For geared indexing, an input shaft must turn the hole plate of a dividing head. This gear sits on the plate's sleeve. Its partner on the input shaft will take over the tooth data chosen here.

- The axes cross at 90° and pass 42.43 mm apart.
- Ratio 1:1, in both directions, below 100 rpm.
- Seat on the sleeve: 25 mm diameter, 14 mm long, between a 30 mm shoulder and a circlip, with a 5 × 5 × 12 mm key.
- On the shoulder's side, the housing's iron hub lies 0.1 mm from the gear's face. It is 30 mm inside and about 38 mm outside, and takes end thrust.
- Torque on the sleeve: 3.5 Nm.
- Enclosed, with oil once a day by hand.
- Yearly need: 600.

Because the axes pass each other without meeting, the pair is made as crossed helical gears. Equal 45° helices of the same hand make up the 90° crossing. Both gears then have the same diameter and can be hobbed at one setting.

Module 1.5 with 20 teeth gives 1.5 × 20 / cos 45° = 42.43 mm, which is the axis distance for two equal gears.

Crossed teeth touch almost at a point and slide on each other. At 100 rpm the pitch circle moves at 0.22 m/s and the teeth slide at √2 times that, 0.31 m/s. With oil only once a day they need a hard surface, hence 31CrMoV9, nitrided after hobbing. The bore is then ground.

Tooth force is 3.5 / 0.0212 = 165 N, and at 45° the end thrust is about as large. The flat end face carries it to the housing's hub in one direction.

The gear is 14 mm wide, so it fills its seat and covers the key. Over the keyway's corners, 4.3 mm of steel remains below the teeth.

CAD program (FreeCAD, mm):

```python
"""Helical gear."""

import FreeCAD as App
import Part
from FreeCAD import Vector
from math import acos, cos, degrees, hypot, pi, radians, sin, tan

EDGE = 0.5
KEY_W = 5
KEY_PROUD = 2.3
BACKLASH = 0.1
HELICAL_M, HELICAL_TEETH, HELIX, HELICAL_W, HELICAL_BORE = 1.5, 20, 45, 14, 25


def polar(r, angle, z):
    return Vector(r * cos(radians(angle)), r * sin(radians(angle)), z)


def bore(d, start, end, edge=EDGE):
    """The cutter for a bore with chamfered ends; its cones run on past the end faces."""
    r = d / 2
    line = [(0, start - edge), (r + 2 * edge, start - edge), (r, start + edge),
            (r, end - edge), (r + 2 * edge, end + edge), (0, end + edge)]
    points = [Vector(x, 0, z) for x, z in line]
    section = Part.Face(Part.makePolygon(points + points[:1]))
    return section.revolve(Vector(0, 0, 0), Vector(0, 0, 1), 360)


def keyway(d, width=KEY_W, proud=KEY_PROUD):
    return Part.makeBox(d / 2 + proud, width, 600, Vector(0, -width / 2, -300))


def teeth(module, count, start, end, helix):
    """A wheel with 20 degree involute teeth, right-handed; at half its width a tooth lies on +x."""
    r, pressure = module * count / 2 / cos(radians(helix)), tan(radians(20)) / cos(radians(helix))
    base, root, tip = r / hypot(1, pressure), r - 1.25 * module, r + module

    def involute(radius):
        a = acos(base / radius)
        return tan(a) - a

    def flank(radius):
        return degrees((pi * r / count - BACKLASH) / 2 / r + involute(r) - involute(radius))

    twist = degrees((end - start) * tan(radians(helix)) / r)
    middle = (root + tip) / 2
    edges = []
    for k in range(count):
        at = 360 * k / count - twist / 2
        arcs = [
            [(q, -flank(q)) for q in (root, middle, tip)],
            [(tip, a) for a in (-flank(tip), 0, flank(tip))],
            [(q, flank(q)) for q in (tip, middle, root)],
            [(root, a) for a in (flank(root), 180 / count, 360 / count - flank(root))],
        ]
        for arc in arcs:
            edges.append(Part.Arc(*[polar(q, at + a, start) for q, a in arc]).toShape())
    outline = Part.Wire(edges)

    spine = Part.makeHelix(2 * pi * r / tan(radians(helix)), end - start, r)
    spine.translate(Vector(0, 0, start))
    return spine.makePipeShell([outline], True, True)  # solid, Frenet


gear = teeth(HELICAL_M, HELICAL_TEETH, -HELICAL_W / 2, HELICAL_W / 2, HELIX)
gear = gear.cut(bore(HELICAL_BORE, -HELICAL_W / 2, HELICAL_W / 2))
gear = gear.cut(keyway(HELICAL_BORE))  # a small key, as its seat is hollow

result = gear
Part.show(result)
```
